Kicked, splashed and wiped daily, this part closes the front of a hospital delivery robot's base and frames what looks or reaches through it. In mm, x from the centre line and z from the floor: side skirts begin at x ±200.5, and a lid ends at z 207. Charging contacts of 80 × 22, with full round ends, sit at z 86 and 134. Three receiver windows of 13.4 × 7.4 with 2.5 corner radii, 31 apart, sit at z 110, and a sensor hood of 29.6 × 23.6 with 6 corner radii at z 191. Sonar pairs are centred at x ±104.5, z 161; their 16 mm barrels, 27 apart, reach 4.1 forward from housings glued on behind. A bumper 120 wide fills z 44 to 66. M4 threads lie at x ±81, z 114, 15 behind the front face; an insulating block 10 thick fills the space between them and the panel. Below z 100, castors sweep everything beyond x ±115. 200 a year.

All the interfaces lie in one plane, so a flat sheet does the job. At 200 a year it is routed from 5 mm ABS, with every recess and opening cut from the front in one clamping and no forming tool.

The sheet is 400 mm wide, which leaves 0.5 mm to each skirt. Below z 122 it narrows to a tab that tapers from 270 to 128 mm, which keeps it clear of the castors on both sides. A notch 122 mm wide straddles the bumper.

The contacts get 0.5 mm all round, the receiver's windows 0.3 mm and the hood 0.2 mm. Round each sonar pair the face is sunk by 1 mm: through 5 mm of sheet and a thin bond line, a 4.1 mm barrel then ends flush with the recess. The screw heads lie in 14 mm counterbores 2 mm deep, with 3 mm of sheet left under them.

CAD program (CadQuery, mm):

```python
"""Front panel.

x and z are the brief's; the front face lies at y = -412 and looks toward -y.
With front = False the same code makes the robot's rear panel.
"""

import cadquery as cq

CLEAR = {3: 3.4, 4: 4.5, 5: 5.5, 6: 6.6, 8: 9, 10: 11}  # clearance holes, ISO 273
BASE_Y = 412
SKIRT_LOW = 122
SKIRT_TOP = 206.5
PANEL_T = 5
PANEL_HALF = 200
TAB_TOP_X, TAB_LOW_X, TAB_LOW = 135, 64, 44
BUMPER_HALF = 60
BUMPER_H = 22
CONTACT_W = 80
CONTACT_H = 22
CONTACT_Z = (86, 134)
DOCK_EYE, DOCK_EYE_PITCH, DOCK_EYE_Z = (14, 8), 31, 110
HOOD = (30, 24)
HOOD_Z = 191
HOOD_R = 6
PANEL_SCREW_X, PANEL_SCREW_Z = 81, 114
SONAR_D = 16
SONAR_PITCH = 27
SONAR_X = 104.5
SONAR_Z = 161
REAR_SCREWS = [(148, 140), (-148, 140), (148, 190), (-148, 190)]


def both(size):
    return (size, -size)


def rounded(w, h, r):
    """A rectangle with rounded corners."""
    return cq.Sketch().rect(w, h).vertices().fillet(r)


front = True

half = [(PANEL_HALF, SKIRT_TOP), (PANEL_HALF, SKIRT_LOW)]
if front:
    half += [
        (TAB_TOP_X, SKIRT_LOW),
        (TAB_LOW_X, TAB_LOW),
        (BUMPER_HALF + 1, TAB_LOW),
        (BUMPER_HALF + 1, TAB_LOW + BUMPER_H + 1),
    ]
screws = [(u, PANEL_SCREW_Z) for u in both(PANEL_SCREW_X)] if front else REAR_SCREWS

plate = (
    cq.Workplane("XZ", origin=(0, -BASE_Y, 0))
    .polyline(half + [(-u, v) for u, v in reversed(half)])
    .close()
    .extrude(-PANEL_T)
)

if front:
    plate = (
        plate.edges("|Y")
        .filter(lambda e: abs(abs(e.Center().x) - TAB_TOP_X) < 0.1)
        .fillet(8)
        .edges("|Y")
        .filter(lambda e: abs(abs(e.Center().x) - BUMPER_HALF - 1) < 0.1 and e.Center().z > TAB_LOW + 1)
        .fillet(2.5)
    )

# Recesses and openings of the front or rear panel
plate = (
    plate.pushPoints([(u, SONAR_Z) for u in both(SONAR_X)])
    .slot2D(60, 32)
    .cutBlind(-1)
    .pushPoints([(0, HOOD_Z)])
    .placeSketch(rounded(*HOOD, HOOD_R))
    .cutThruAll()
    .pushPoints([(u + v, SONAR_Z) for u in both(SONAR_X) for v in both(SONAR_PITCH / 2)])
    .hole(SONAR_D + 0.6)
    .pushPoints(screws)
    .cboreHole(CLEAR[4], 14, 2)
)

if front:
    plate = (
        plate.pushPoints([(0, v) for v in CONTACT_Z])
        .slot2D(CONTACT_W + 1, CONTACT_H + 1)
        .cutThruAll()
        .pushPoints([(k * DOCK_EYE_PITCH, DOCK_EYE_Z) for k in (-1, 0, 1)])
        .placeSketch(rounded(*DOCK_EYE, 2.5))
        .cutThruAll()
    )

result = plate
```
